A pair of ball bearings carries the thrust of an actuator's screw. This part holds their outer rings in the housing and carries the seal behind them.

Datum: the housing's rear face, on the screw's axis.
- Bearing bore 22 mm; the outer ring's rear face, 18.8 mm across inside, lies 2 mm below the datum. The inner ring, 12.5 mm across, turns within it.
- Four M3 threads at 15 mm radius, at 45 degrees to the vertical.
- Above and below the axis, 10 mm bolt heads stand on the same face, centred at 21 mm.
- A 12 mm sleeve turns through the middle, sealed by a 12 x 18 x 3 shaft seal.
- Room behind the face: 53 mm across, 8 mm deep.
- Thrust of 873 N toward the rear. The rings must be clamped without play.
- Grease on one side, a dry brake on the other. 3,000 a year.

The clamp must land on the bearing and not on the housing. A nose 2.4 mm long therefore enters the 2 mm recess and keeps the flange 0.4 mm off the face, so the screws always pull on the rings. The nose is 21.92 mm across, a loose fit in the bore.

The flange is 38 mm across and 3.5 mm thick. Two flats, 30 mm apart, leave 1 mm to the bolt heads. The thrust puts 873 / 4 = 218 N on each M3 screw, about 43 MPa in its thread. The screws pass 3.4 mm holes.

An 18 mm seat, 3 mm deep in the rear face, takes the seal. The 16 mm bore ahead of it stays clear of the turning sleeve and gives the seal a shoulder. All round features share one axis, so the part is turned from free-cutting steel bar; flats and holes follow. Blackening, with its usual film of oil, is enough in a closed place, greased in front and dry behind.

CAD program (CadQuery, mm):

```python
"""Retainer. z = 0 is the flange's front face, 0.4 mm behind the housing's rear face; Z points to the rear and Y up."""

import cadquery as cq

EDGE = 0.3
SLIP = 0.04  # play of a spigot, taken off the shaft
CLEAR = {2.5: 2.9, 3: 3.4, 4: 4.5, 5: 5.5}  # ISO 273 medium
TUBE_SEAT = 10
BEARING_D = 22
BEARING_W = 7
SHOULDER_T = 3
REAR_DECK = 29
RETAINER_D, RETAINER_FLATS, RETAINER_T, RETAINER_GAP, RETAINER_R = 38, 30, 3.5, 0.4, 15
RETAINER_SCREW = 3
RETAINER_NOSE = REAR_DECK + RETAINER_GAP - TUBE_SEAT - SHOULDER_T - 2 * BEARING_W
RETAINER_BORE = 16
SEAL_D = 18
SEAL_T = 3

nose = (
    cq.Workplane("XY")
    .circle(BEARING_D / 2 - SLIP)
    .extrude(-RETAINER_NOSE)
    .faces("<Z").edges().chamfer(EDGE)
)

retainer = (
    cq.Workplane("XY")
    .circle(RETAINER_D / 2)
    .extrude(RETAINER_T)
    .edges("%CIRCLE").chamfer(EDGE)
    # the flats clear the bolt heads above and below
    .intersect(cq.Workplane("XY").box(RETAINER_D + 1, RETAINER_FLATS, RETAINER_D))
    .union(nose)
    .faces(">Z").workplane(origin=(0, 0, 0))
    .cboreHole(RETAINER_BORE, SEAL_D, SEAL_T)
    .faces(">Z").edges(cq.selectors.RadiusNthSelector(0)).chamfer(EDGE)
    .faces(">Z").workplane(origin=(0, 0, 0))
    .polarArray(RETAINER_R, 45, 360, 4)
    .hole(CLEAR[RETAINER_SCREW])
)

result = retainer
```
